- Rear top cover of a robotic mower; it also guides the stop button. 20,000 a year.
- Datum: x aft from the drive axle, y sideways, z from the ground, in mm.
- Shell: the top continues the plane through (-46, ±109, 259) and (112, ±147, 230) and lies on a ledge 3 mm below it. Thread-forming screws, 3.9 x 13 mm, come from below; the shell's seats for them are at (-24, ±94, 238), (38, ±117, 227) and (88, ±127, 218). The shell's opening under the cover reaches y ±80 at x -12, ±102 at x -8 and ±119 at x 120. Its side walls end on a line from x 106, z 160 to x 101.2, z 240; the cover's tail goes on from there.
- Button: body x 31 to 81, y ±50, top z 242. It swings down 5° about x 0, z 222, on 5 mm trunnions out to y ±57. Its carrier seats at z 212, with screws of the same size at (10, ±62) and (56, ±62).
- Two 15 mm rubber sockets, z 214 to 227, at (66, ±90), carry it.
- The hatch's grip fills y ±65 forward of x -7; fingers must get under its rear edge.
- A handle lies below the tail, its top at z 125.5 aft of x 137.5.
- Sun, rain, 0 to 50 °C.

Sun and rain call for ASA. With this many seats on one cover, it is injection moulded, with a 3 mm skin.

The top is sunk round the button, whose middle stands 7 mm above the floor of the recess. Pressing takes it down 56 × sin 5° = 4.9 mm, so it never disappears below its surroundings. A wall hangs round the button's opening, with extra room aft because the button moves that way as it swings down. Saddles under the skin take the trunnions, open from below so that the carrier can close them.

The two post tubes, the deck-screw bosses and the carrier bosses all point down, so the core forms them without slides. A notch 50 mm wide runs 18 mm behind the hatch's grip for the fingers. The tail wall ends at z 132, 6.5 mm above the handle's step. Its front edges lean 3.4°, since the mould halves shut on each other there.

The model, in CadQuery:

```python
"""Rear deck."""

import math
import cadquery as cq

SKIN = 3  # wall of the outer panels
DRAFT = 0.012  # 0.7 degrees
SHUT_OFF = 0.06  # 3.4 degrees, where the halves of a mould shut on each other
SKIN_R = SKIN / 2
ROOT_R = 0.8
BOSS_D = 8.5
PILOT_D = 3.1
SIDES = (-1, 1)  # left, right
RIDGE = (-46, 109, 259)
HAUNCH = (112, 147.2, 230)  # rear corner of the side facet
ARCH = [(-97, 78), (-83, 204), (55, 217.5), (70, 185), (106, 160)]  # x, z of the wheel opening
SHELL_END_Z, SEAM_GAP = 240, 0.4  # the seam between side wall and deck rises to here from the arch's end, and leans by SHUT_OFF
HATCH_REAR = -7
HATCH_Y = 65
FINGER_NOTCH = (18, 50)
DECK_SCREWS = [(-24, 94, 238), (38, 117, 227), (88, 127, 218)]  # right half
TAIL = [(90, 147), (106, 147), (113, 139), (137, 84), (160, 0)]  # plan of the deck's rear edge
TAIL_FOOT = 132
RECESS_RIM, RECESS_FOOT, RECESS_END = (HATCH_REAR, 88), (15, 79, 239), (124, 116)
BUTTON = [(31, 50), (70, 50), (81, 41)]  # right half in plan
BUTTON_X = 56
BUTTON_FLANGE_Z = 222
TRUNNION_D = 5
TRUNNION_END = 57
ARM_Y = (47.8, 50.8)
CARRIER_Z = 212
CARRIER_SCREWS = [(10, 62), (BUTTON_X, 62)]
LID_FRONT_Z = 160
LID_REAR_Z = 187
POSTS = [(-275, 98, LID_FRONT_Z), (66, 90, LID_REAR_Z)]  # right half
BUFFER_H = 20
BALL_RISE = 13
SOCKET_D = 15
SOCKET_H = 13


def both(half):
    """A closed outline from its right half, which runs from nose to tail."""
    return [(x, -y) for x, y in half] + [(x, y) for x, y in reversed(half) if y]


def pair(points):
    """Each point on the left and on the right."""
    return [(p[0], s * p[1], *p[2:]) for p in points for s in SIDES]


def oblong(x0, x1, y0, y1):
    return [(x0, y0), (x1, y0), (x1, y1), (x0, y1)]


def outline(points, z, grow=0, r=0):
    """A convex, anticlockwise polygon at height z, grown all round, with corners of radius r before growing."""
    corners = [cq.Vector(x, y, z) for x, y in points]
    bends = []
    for a, b, c in zip(corners[-1:] + corners[:-1], corners, corners[1:] + corners[:1]):
        u, v = (b - a).normalized(), (c - b).normalized()
        m, n = cq.Vector(u.y, -u.x, 0), cq.Vector(v.y, -v.x, 0)
        mitre = (m + n) * (1 / (1 + m.dot(n)))
        centre = b - mitre * r
        bends.append([centre + w * (r + grow) for w in (m, mitre.normalized(), n)] if r else [b + mitre * grow])
    edges = []
    for bend, following in zip(bends, bends[1:] + bends[:1]):
        if r:
            edges.append(cq.Edge.makeThreePointArc(*bend))
        edges.append(cq.Edge.makeLine(bend[-1], following[0]))
    return cq.Wire.assembleEdges(edges)


def prism(points, z0, z1, grow=0, slope=-DRAFT, r=0):
    """A drafted prism: the outline holds at z0, and grows by slope for each mm toward z1."""
    wires = [outline(points, z0, grow, r), outline(points, z1, grow + slope * abs(z1 - z0), r)]
    return cq.Workplane(obj=cq.Solid.makeLoft(wires, True))


def turned(profile, at=(0, 0)):
    """A profile of (r, z), revolved about the upright through at."""
    return cq.Workplane("XZ").polyline(profile).close().revolve(360, (0, 0), (0, 1)).translate((at[0], at[1], 0))


def boss(at, face, root, d=BOSS_D):
    """A screw boss from its seating face to the wall that it stands on."""
    return turned([(0, face), (d / 2, face), (d / 2 + DRAFT * (root - face), root), (0, root)], at)


def pilot(at, face, floor, d=PILOT_D):
    """A cored hole for a thread-forming screw, with a lead-in."""
    return turned([(0, face), (d / 2 + 0.4, face), (d / 2, face + 0.5), (d / 2 - 0.01 * (floor - face - 0.5), floor), (0, floor)], at)


def facet(a, b, c, out):
    """The plane through three corners, its normal on the side of out."""
    a, b, c = cq.Vector(*a), cq.Vector(*b), cq.Vector(*c)
    normal = (b - a).cross(c - a).normalized()
    return cq.Plane(a, b - a, normal * math.copysign(1, normal.dot(cq.Vector(*out))))


def flip(point, side=-1):
    return point[0], side * point[1], point[2]


def below(plane, depth=0):
    """All the space that lies so far behind a plane."""
    return cq.Workplane(plane).workplane(offset=-depth).rect(2000, 2000).extrude(-1000)


def flared(solid, plane, r):
    """The part of a solid that hangs under a plane, with a radius at its root."""
    wall = cq.Workplane(plane).rect(1000, 1000).extrude(1)
    joined = wall.union(solid.intersect(below(plane)))
    root = joined.edges().filter(
        lambda e: abs((e.Center() - plane.origin).dot(plane.zDir)) < 0.001 and e.Length() < 900
    )
    return root.fillet(r).intersect(below(plane))


UP = (0, 0, 1)
DOWN = (0, 0, -1)
DECK = facet(RIDGE, flip(RIDGE), HAUNCH, UP)


def height(plane, x, y=0):
    n, o = plane.zDir, plane.origin
    return o.z - (n.x * (x - o.x) + n.y * (y - o.y)) / n.z


SOCKET_TOP = [z + BUFFER_H + BALL_RISE + 7 for _, _, z in POSTS]


def deck_plan(rear):
    lean = (HAUNCH[1] - RIDGE[1]) / (HAUNCH[0] - RIDGE[0])
    return both([RIDGE[:2], (rear, RIDGE[1] + lean * (rear - RIDGE[0]) - 0.6)])


def shell_end(z, gap=0):
    """x, z of the seam between the shell's side wall and the deck, or so far behind it."""
    x, foot = ARCH[-1]
    return x + gap - SHUT_OFF * (z - foot), z


def socket_boss(at, top, root):
    """The tube that holds a post's rubber socket."""
    r, mouth = SOCKET_D / 2, top - SOCKET_H
    return turned([(r + 0.4, mouth), (r + 2.2, mouth), (r + 2.5, root), (r - 1.3, root), (r - 1.1, top), (r - 0.125, top), (r, mouth + 0.5)], at)


RECESS_CORNER, RECESS_TIP = ((x, y, height(DECK, x)) for x, y in (RECESS_RIM, RECESS_END))
RECESS_FLOOR = facet(RECESS_FOOT, flip(RECESS_FOOT), RECESS_TIP, DOWN)
SADDLE_Y, SADDLE_R = (ARM_Y[1] + 0.3, ARM_Y[1] + 2.1), TRUNNION_D / 2 + 0.12


def tail_outline(z, inset):
    shifts = [(0, 1), (0.45, 1), (0.45, 0.4), (1, 0), (1, 0)]
    a, b, c, d, e = [(x - inset * u, y - inset * v) for (x, y), (u, v) in zip(TAIL, shifts)]
    return (
        cq.Workplane("XY", origin=(0, 0, z))
        .moveTo(-60, -a[1])
        .lineTo(b[0], -b[1])
        .lineTo(c[0], -c[1])
        .threePointArc((d[0], -d[1]), e)
        .threePointArc(d, c)
        .lineTo(*b)
        .lineTo(-60, a[1])
        .close()
        .val()
    )


def deck_body(inset):
    """The deck with its tail wall as one solid, so far under its outer face."""
    low = TAIL_FOOT - bool(inset)
    wires = [tail_outline(z, inset + DRAFT * (z - HAUNCH[2])) for z in (low, 270)]
    body = cq.Workplane(obj=cq.Solid.makeLoft(wires, True)).intersect(below(DECK, inset))
    if inset == SKIN:
        body = body.faces(">Z").edges().fillet(SKIN_R)
    walls = [facet(flip(RECESS_CORNER, s), flip(RECESS_FOOT, s), flip(RECESS_TIP, s), DOWN) for s in SIDES]
    recess = below(RECESS_FLOOR, -inset)
    for wall in [facet(RECESS_CORNER, flip(RECESS_CORNER), RECESS_FOOT, DOWN), *walls]:
        recess = recess.intersect(below(wall, -inset))
    return body.cut(recess)


def deck_room():
    """What the shell leaves free for the deck: over its ledge, inside its opening and behind its rear edge."""
    plate = prism(deck_plan(125), 262, 200, -0.25).cut(below(DECK, SKIN + 0.05))
    plate = plate.faces("<Z").edges().fillet(ROOT_R)
    behind = (
        cq.Workplane("XZ")
        .polyline([shell_end(120, SEAM_GAP), shell_end(SHELL_END_Z, SEAM_GAP), (200, SHELL_END_Z), (200, 120)])
        .close()
        .extrude(300, both=True)
    )
    opening = (
        cq.Workplane("XY", origin=(0, 0, 200))
        .polyline(both([(HATCH_REAR - 3, 79), (-6, 100), (120, 117)]))
        .close()
        .extrude(62)
    )
    return plate.union(behind).union(opening)


mid_skin = deck_body(SKIN / 2)
deck = deck_body(0).cut(deck_body(SKIN)).intersect(deck_room())

# the hatch's grip lies here
grip = (
    cq.Workplane("XY", origin=(0, 0, 230))
    .moveTo((HATCH_REAR - 70) / 2, 0)
    .rect(HATCH_REAR + 70, 2 * HATCH_Y)
    .extrude(40)
)
# lets fingers under the grip
reach, wide = FINGER_NOTCH
notch = (
    cq.Workplane("XY", origin=(0, 0, 230))
    .moveTo(HATCH_REAR + (reach - 9) / 2, 0)
    .rect(reach + 9, wide)
    .extrude(40)
    .edges("|Z")
    .fillet(5)
)
deck = deck.cut(grip).cut(notch)

# rubber sockets, with a radius at their roots inside and out
collar = BUTTON_FLANGE_Z + 2
for p in pair(POSTS[1:]):
    deck = deck.union(socket_boss(p, SOCKET_TOP[1], 245).intersect(mid_skin))
left_root, right_root = (
    cq.selectors.BoxSelector((x - 12, y - 12, SOCKET_TOP[1] + 1), (x + 12, y + 12, 245), boundingbox=True)
    for x, y, _ in pair(POSTS[1:])
)
deck = deck.edges(left_root + right_root).fillet(ROOT_R)

inside = [boss(p, p[2], 258) for p in pair(DECK_SCREWS)] + [boss(p, CARRIER_Z, 250) for p in pair(CARRIER_SCREWS[:1])]
saddle = prism(oblong(-6, 6, *SADDLE_Y), BUTTON_FLANGE_Z - 4, 256, slope=0.009)
inside += [saddle, saddle.mirror("XZ")]  # saddles for the button's trunnions
for part in inside:
    deck = deck.union(part.intersect(mid_skin))

well = both([BUTTON[0], *((x + 1, y) for x, y in BUTTON[1:])])  # the button swings aft as it goes down
ceiling = cq.Plane(RECESS_FLOOR.origin + RECESS_FLOOR.zDir * SKIN, RECESS_FLOOR.xDir, RECESS_FLOOR.zDir * -1)
for part in (prism(well, collar, 245, 2.5, DRAFT, r=3), *(boss(p, CARRIER_Z, 250) for p in pair(CARRIER_SCREWS[1:]))):
    deck = deck.union(flared(part, ceiling, ROOT_R))

holes = [pilot(p, p[2], height(DECK, p[0]) - 2.6) for p in pair(DECK_SCREWS)]
holes += [pilot(p, CARRIER_Z, height(RECESS_FLOOR, p[0]) - 2.6) for p in pair(CARRIER_SCREWS)]
holes.append(prism(oblong(-SADDLE_R, SADDLE_R, -TRUNNION_END, TRUNNION_END), BUTTON_FLANGE_Z + SADDLE_R, CARRIER_Z, slope=DRAFT))
holes.append(prism(well, collar - 1, 246, 0.45, DRAFT, r=3))
for hole in holes:
    deck = deck.cut(hole)

result = deck
```
